Design the left upright of a two-post lift mast. A carriage climbs it on two rollers, one above the other, 390 mm apart.

Heights are from the upright's foot; sideways distances are from the machine's centreline.

- Main rollers: 69.5 mm in diameter, on a line 305 mm out. They need a track in front and one behind.
- Roller centres travel from 95 mm (lower roller, carriage down) to 1985 mm (upper roller, carriage up).
- Small side rollers need a smooth face 320 mm out.
- The carriage's roller plates reach 280 mm out, and its back passes 60 mm ahead of the roller axes.
- An M16 × 100 screw, lying front to back across the track at 2028 mm, stops the upper roller.

At worst the rollers push with 24 kN each, one forward and one back. The tracks get grit and no regular grease. Yearly need: 100.

Three running faces, front, back and side, call for a channel open toward the carriage. I saw it from 100 × 50 mm section with 15 mm walls, in S355. The 70 mm between the flanges leaves the rollers 0.5 mm of play. The flange tips end 285 mm out, 5 mm clear of the roller plates.

The roller couple is 24 kN × 390 mm = 9.4 kN·m. With a section modulus of 63,300 mm³, that gives 148 MPa.

The length is 2043 mm, which leaves 7 mm of steel above the stop screw's hole. That hole is 16.25 mm in the front flange, so the screw passes, and threaded M16 in the rear one. The screw is thus held at both ends where the roller strikes it. It sits above the highest roller contact, so the holes take nothing from the loaded length.

The model, in CadQuery:

```python
"""Left mast, with its foot at z = 0.

x points to the front, from the middle of the depth. y points to the machine's centreline, from the web's outer face, which is 335 mm out.
MAST_TOP, BAR_Z and LIFT_STOP_Z count from the floor, 37 mm below the foot.
"""

import cadquery as cq

UNDERSIDE = 37
MAST_X, MAST_FLANGE, MAST_DEPTH, MAST_WALL, MAST_TOP = 335, 50, 100, 15, 2080
TRACK_X = 305  # line of the rollers and the stop screw; on the right mast alone, also of a switch at the top
LIFT_STOP_D = 16
LIFT_UP = 790
BAR_Z = 1217
MAST_ROLLER_D = 69.5
MAST_ROLLERS_Z = (-375, 15)
LIFT_STOP_Z = BAR_Z + MAST_ROLLERS_Z[1] + MAST_ROLLER_D / 2 + LIFT_UP + LIFT_STOP_D / 2

track = MAST_X - TRACK_X
channel = (
    cq.Workplane("XY")
    .box(MAST_DEPTH, MAST_FLANGE, MAST_TOP - UNDERSIDE, centered=(True, False, False))
    .cut(
        cq.Workplane("XY", origin=(0, MAST_WALL, 0))
        .box(MAST_DEPTH - 2 * MAST_WALL, MAST_FLANGE - MAST_WALL, MAST_TOP, centered=(True, False, False))
    )
)

# the stop passes the front flange and screws into the rear one
stop = cq.Workplane("YZ", origin=(0, track, LIFT_STOP_Z - UNDERSIDE))
channel = channel.cut(stop.circle((LIFT_STOP_D + 0.25) / 2).extrude(MAST_DEPTH))
channel = channel.cut(stop.circle(LIFT_STOP_D / 2).extrude(-MAST_DEPTH))

result = channel
```
